- Sliding seal between a rocking piston and its cylinder in an oil-free vacuum pump. Two per pump, 40,000 a year.
- Heights count from the piston's flat crown, 45 mm in diameter.
- Retainer above: a 48 mm disc with a centring spigot, 35.8 mm in diameter and 0.5 mm deep. It clamps the cup to the crown with about 2 kN.
- Cylinder: 50 mm bore in hard-anodised aluminium. At the bottom of the stroke its straight part ends 4.45 mm below the crown.
- Motion: 12 mm stroke at 1,400 rpm. The piston tilts by up to 5.7° to each side.
- Pressure: above the piston up to 90 kPa below room pressure; room air below it.
- No oil or grease. Air at 5 to 40 °C with traces of solvent vapour.
- Target life: 4,000 hours.

The cup rubs dry at a mean 2 × 12 × 1,400 / 60 = 560 mm/s. Over 4,000 hours that is about 8,000 km. I use PTFE filled with carbon and graphite, which slides without oil and resists solvents; the life is to be tested. It is turned from tube, which gives a thin, even lip.

The lip points down, so room air presses it against the bore whenever there is vacuum above. It is 0.3 mm a side larger than the bore and so already touches before any vacuum exists. At 0.8 mm thick it bends as the piston tilts. It reaches 3.5 mm below the crown and stays on the straight bore at the bottom of the stroke.

The 36 mm hole fits over the spigot. Between the hole and the crown's edge, 572 mm² are clamped: 2,000 / 572 = 3.5 MPa. The flange is thicker than the spigot is deep, so the whole clamping force goes through it.

The part in CadQuery (millimetres):

```python
"""Cup. The lip points to the crankcase, so that room air presses it on the bore."""

import cadquery as cq

BORE = 50
CUP_T, CUP_HOLE, CUP_HEEL, LIP_L, LIP_PRELOAD = 0.8, 36, 2, 3.5, 0.3

lip, heel = BORE / 2 + LIP_PRELOAD, BORE / 2 - 0.6

# From the hole along the top to the lip, and back along the underside.
cup = (
    cq.Workplane("XZ")
    .polyline([
        (CUP_HOLE / 2, CUP_T),
        (heel, CUP_T),
        (lip, -LIP_L),
        (lip - CUP_T, -LIP_L),
        (heel - 0.65, 0),
        (CUP_HOLE / 2, 0),
    ])
    .close()
    .revolve(360, (0, 0, 0), (0, 1, 0))
)

# The heel, rounded inside and outside
cup = cup.edges(cq.selectors.RadiusNthSelector(1)).fillet(CUP_HEEL - CUP_T)
cup = cup.faces(">Z").edges(cq.selectors.RadiusNthSelector(-1)).fillet(CUP_HEEL)

result = cup
```
